At one end of a washing robot's roller brush, a single part holds the brush's bearing, its gearmotor and the cover of the chain between them; 300 a year, in spray. With the brush's axis as datum (rearward, up, in mm), the flanged bearing is 24 across and 6 wide, 1.5 of it the flange, the head's beam ends here with M5 threads at (69, -5) and (69, 15), and the gearmotor sits at (123.5, 8.6) with a 26 pilot and M5 threads on a 58 square set along the chain line. The 06B chain runs 26 beyond the beam's end, has 38 links on two 12-tooth sprockets, needs the motor to move 2 inward and 6 outward, and pulls with 760 N at peak; the glass comes to 42 below the axis, or 34 once the bristles have worn, and the shop's tumbler takes 300 mm.

The chain runs 22 mm outside the plate's middle, so its pull bends the plate: 760 × 22 = 17 N m, about 30 MPa in 7.94 mm 6061. That thickness also holds all 4.5 mm of the bearing behind its flange and gives the cover's two M4 screws ten turns of thread.

The motor tightens the chain by sliding. Its pilot and its four screws run in slots 8 mm longer than they are wide, along the chain line, which rises 4 degrees. The chain cover gets the plate's outline, a 27 mm radius round the brush's axis and 8 mm corners round the motor's screws at both ends of travel. The lowest edge is about 30 mm below the axis.

The plate is laser-cut, and the bearing's seat is then reamed to 23.99 for a press fit, since a laser edge is not round enough. At 194 mm long it fits the tumbler, and it is anodised with the bearing's seat masked, as the coat would narrow the seat by about 0.01 mm and double the press.

CAD program (FreeCAD, mm):

```python
"""Drive arm. The brush's axis is the origin; the motor slides in slots to tension the chain."""

from math import acos, atan2, cos, hypot, pi, sin
import FreeCAD as App
import Part
from FreeCAD import Vector

CLEAR = {3: 3.4, 4: 4.5, 5: 5.5, 6: 6.6, 8: 9}
SEAT_6901 = 23.99
LEAD_IN = 0.5
BEAM_W = 20
BEAM_Y = -378
BEAM_Z = 57
SLOTS_Z = (BEAM_Z - BEAM_W / 2, BEAM_Z + BEAM_W / 2)
BRUSH_Y = -447
BRUSH_Z = 52
ARM_T = {1: 9.53, -1: 7.94}
CHAIN_PITCH = 9.525
CHAIN_RUN = 13
CHAIN_C = CHAIN_RUN * CHAIN_PITCH
CHAIN_TILT = 4
CHAIN_TAKE_UP = (-2, 6)
GEARMOTOR_PILOT = 26
GEARMOTOR_HOLES = 58
CASE_NOSE = 27
CASE_CORNER = 8
CASE_SCREWS = (35, 92)


def loop(*circles):
    """Circles (x, y, radius), listed anticlockwise, and the tangents round them."""
    pairs = list(zip(circles, circles[1:] + circles[:1]))
    normals = [atan2(v - y, u - x) - acos((r - s) / hypot(u - x, v - y)) for (x, y, r), (u, v, s) in pairs]

    def on(circle, angle):
        x, y, r = circle
        return Vector(x + r * cos(angle), y + r * sin(angle), 0)

    edges = []
    for (a, b), before, after in zip(pairs, normals[-1:] + normals, normals):
        middle = before + (after - before) % (2 * pi) / 2
        edges += [
            Part.Arc(on(a, before), on(a, middle), on(a, after)).toShape(),
            Part.LineSegment(on(a, after), on(b, after)).toShape(),
        ]
    return Part.Face(Part.Wire(edges))


def seat(d, t):
    """Bore through a plate, with a lead-in on each face."""
    r = d / 2
    points = [(0, 0), (r + LEAD_IN, 0), (r, LEAD_IN), (r, t - LEAD_IN), (r + LEAD_IN, t), (0, t), (0, 0)]
    section = Part.Face(Part.makePolygon([Vector(x, 0, z) for x, z in points]))
    return section.revolve(Vector(0, 0, 0), Vector(0, 0, 1), 360)


def case_outline():
    """Round the brush's sprocket and the gearmotor's screws, with y along the chain."""
    half, (near, far) = GEARMOTOR_HOLES / 2, CHAIN_TAKE_UP
    corners = [(half, near - half), (half, far + half), (-half, far + half), (-half, near - half)]
    return loop((0, 0, CASE_NOSE), *[(x, CHAIN_C + y, CASE_CORNER) for x, y in corners])


thickness = ARM_T[-1]
motor, travel = CHAIN_C + sum(CHAIN_TAKE_UP) / 2, CHAIN_TAKE_UP[1] - CHAIN_TAKE_UP[0]


def slot(x, y, width):
    """Slot through the arm, with y along the chain."""
    ends = loop((x, y - travel / 2, width / 2), (x, y + travel / 2, width / 2))
    return ends.extrude(Vector(0, 0, thickness))


half = GEARMOTOR_HOLES / 2
cuts = [Part.makeCylinder(4 / 2, thickness, Vector(0, r, 0)) for r in CASE_SCREWS]
cuts.append(slot(0, motor, GEARMOTOR_PILOT + 0.3))
cuts += [slot(x, motor + y, CLEAR[5] + 0.1) for x in (-half, half) for y in (-half, half)]

arm = case_outline().extrude(Vector(0, 0, thickness)).cut(cuts)
arm = arm.rotated(Vector(0, 0, 0), Vector(0, 0, 1), CHAIN_TILT - 90)

beam_holes = [
    Part.makeCylinder(CLEAR[5] / 2, thickness, Vector(BEAM_Y - BRUSH_Y, z - BRUSH_Z, 0)) for z in SLOTS_Z
]
result = arm.cut(beam_holes + [seat(SEAT_6901, thickness)])
Part.show(result)
```
